A blower on rubber mounts must deliver its air into a fixed deck above it without passing on its shake. The sleeve joins the two.

- The blower's flange and the deck face each other 112 mm apart. Each has an opening of 110 x 104 mm.
- Four M5 bolts at each end, on a rectangle of 136 x 80 mm, the longer side along the 110.
- Each bolt clamps through a steel spacer 8 mm in diameter and 2.5 mm long, which stops the clamping.
- Split steel frames, 154 x 128 mm with an opening of 115 x 109 mm, press on the sleeve's ends.
- Inside pressure about 600 Pa; air from 5 to 45 °C.
- It must stay tight for years without retightening.
- Number needed: 800 a year.

The sleeve must seal at both ends and be soft in between, so I mould it in one piece from EPDM, which ages slowly in warm air.

The passage keeps the full 110 x 104 mm. Its 2 mm walls fit through the clamping frames with 0.5 mm to spare on each side. Halfway up, a single fold 24 mm high stands out by 5 mm. It opens and closes as the blower moves, where a straight wall would have to stretch.

Each end has a flange of 154 x 128 mm, 2.5 mm thick like the spacers, with 8 mm holes for them. The bolts therefore tighten on steel, and the rubber cannot creep and loosen them. What seals is a bead round the opening, 2 mm wide and 0.5 mm high, which the frame presses flat.

Two mould halves form the outside. Two end cores form the passage and meet in the fold, and the soft rubber strips off them.

The part in CadQuery (millimetres):

```python
"""Outlet sleeve. Rubber; the fold lets the blower move on its mounts."""

import cadquery as cq

HEIGHT = 2180
BASE_H = 55
T_SKIN = 1
M5_WASHER = (5.3, 10, 1)
LEDGE_W = 32
DECK_RIM = 20
SEAMS = (BASE_H + LEDGE_W, 560, 1680, 1986, HEIGHT - LEDGE_W)  # heights in the cabinet; the deck's top lies 10 above the second
Z_FLOOR = BASE_H + T_SKIN
Z_DECK = SEAMS[1] + DECK_RIM / 2
SCROLL_W = 104
MOUNT_H = 25
FOOT_DROP = 175
Z_MOUNT = Z_FLOOR + M5_WASHER[2]
Z_FAN = Z_MOUNT + MOUNT_H + FOOT_DROP
OUTLET_Y, OUTLET_UP, FLANGE_T = (70, 180), 197, 3
OUTLET = (OUTLET_Y[1] - OUTLET_Y[0], SCROLL_W)
FLANGE, FLANGE_SCREWS = (154, 128), (136, 80)
Z_FLANGE = Z_FAN + OUTLET_UP + FLANGE_T
SLEEVE_H, SLEEVE_WALL, SLEEVE_R, SLEEVE_FOLD = Z_DECK - T_SKIN - Z_FLANGE, 2, 4, (5, 24)
SLEEVE_T, SLEEVE_BEAD, SLEEVE_SPACER = 2.5, 0.5, 8  # the bolts clamp through spacers, and press a bead on each flange flat


def rounded(size, r):
    """A rectangle with corners of radius r."""
    return cq.Sketch().rect(*size).vertices().fillet(r)


def block(size, z0, z1, r):
    """A rectangle, with corners of radius r, extruded from z0 to z1."""
    return cq.Workplane("XY", origin=(0, 0, z0)).placeSketch(rounded(size, r)).extrude(z1 - z0)


def outlet(out):
    """The size of the outlet, grown by so much on each side."""
    return tuple(side + 2 * out for side in OUTLET)


def sleeve_body(wall):
    """The sleeve's passage, with one fold round its middle, grown by a wall."""
    out, high = SLEEVE_FOLD
    levels = [(SLEEVE_H / 2, 0), (high / 2 + wall / 2, 0), (high / 8 + wall / 2, out)]
    sections = [
        rounded(outlet(wall + more), SLEEVE_R + wall + more).moved(cq.Location((0, 0, SLEEVE_H / 2 + z)))
        for z, more in [(-z, more) for z, more in levels] + levels[::-1]
    ]
    return cq.Workplane("XY").placeSketch(*sections).loft(ruled=True)


def sleeve_bead(z):
    """The bead round the passage, from z up."""
    outer, inner = (
        block(outlet(out), z, z + SLEEVE_BEAD, SLEEVE_R + out) for out in (2 * SLEEVE_WALL, SLEEVE_WALL)
    )
    return outer.cut(inner)


part = sleeve_body(SLEEVE_WALL)
for z in (0, SLEEVE_H - SLEEVE_T):
    part = part.union(block(FLANGE, z, z + SLEEVE_T, r=4))
part = part.cut(sleeve_body(0))
for z in (-SLEEVE_BEAD, SLEEVE_H):
    part = part.union(sleeve_bead(z))

holes = (
    cq.Workplane("XY")
    .rect(*FLANGE_SCREWS, forConstruction=True)
    .vertices()
    .circle(SLEEVE_SPACER / 2)
    .extrude(SLEEVE_H)
)

result = part.cut(holes)
```
